A lifting arm's column stands on a square of four members, and this is one of the two short ones. It spans two channels, 80 mm high with 40 mm flanges and 4 mm walls, that open toward each other: their webs are 392 mm apart inside and their flange tips 320 mm, and all the tops must be flush. From the middle of its length and its outer upright face, two M16 column bolts stand 55 mm either side and 23 mm inward, the pair pulling or pushing up to 20.8 kN into tapped pads below; the yearly need is 600, for a dusty hall.

To carry the bolts into the webs of the long channels, not just into their flange tips, this piece must enter them. It is the same kind of stock, S355 channel 80 x 40 x 4, sawn to 392 mm.

At each end both flanges are coped away for 36 mm, and 4.5 mm deep. The remaining web is 71 mm high and slips between flanges 72 mm apart, while the 320 mm of full section fits between the flange tips with its top flush.

Between the webs the bolts bend it with 10.4 kN × 141 mm = 1.47 kN m. At the 18 mm holes the section keeps about 10,400 mm³, so the stress is 141 MPa. At the cope the bare web carries 10.4 kN × 36 mm over 3,360 mm³, or 111 MPa. Both are comfortable in S355, so nothing thicker is needed.

The model, in CadQuery:

```python
"""Bearer. It lies on its outer upright face, z = 0, with the middle of its length at x = 0; its top faces +Y."""

import cadquery as cq

CHANNEL_W, CHANNEL_H, CHANNEL_WALL = 80, 40, 4  # height, flange width and wall
CLEAR = {4: 4.5, 5: 5.5, 6: 6.6, 8: 9, 12: 13.5, 16: 18, 20: 22}
WELL = 200
BEARER_L, COPE_L, COPE_H = 2 * (WELL - CHANNEL_WALL), CHANNEL_H - CHANNEL_WALL, CHANNEL_WALL + 0.5
BOLT_OUT, BOLT_ALONG = 177, 55
UP = (True, True, False)


def coped_channel():
    inside = (
        cq.Workplane("XY", origin=(0, 0, CHANNEL_WALL))
        .box(BEARER_L, CHANNEL_W - 2 * CHANNEL_WALL, CHANNEL_H, centered=UP)
    )
    copes = (  # coped to enter the long channels
        cq.Workplane("XY")
        .rarray(BEARER_L, CHANNEL_W, 2, 2)
        .rect(2 * COPE_L, 2 * COPE_H)
        .extrude(CHANNEL_H)
    )
    return cq.Workplane("XY").box(BEARER_L, CHANNEL_W, CHANNEL_H, centered=UP).cut(inside).cut(copes)


bolt_holes = (
    cq.Workplane("XZ", origin=(0, CHANNEL_W / 2, WELL - BOLT_OUT))
    .pushPoints([(s * BOLT_ALONG, 0) for s in (-1, 1)])
    .circle(CLEAR[16] / 2)
    .extrude(CHANNEL_WALL)
)

result = coped_channel().cut(bolt_holes)
```
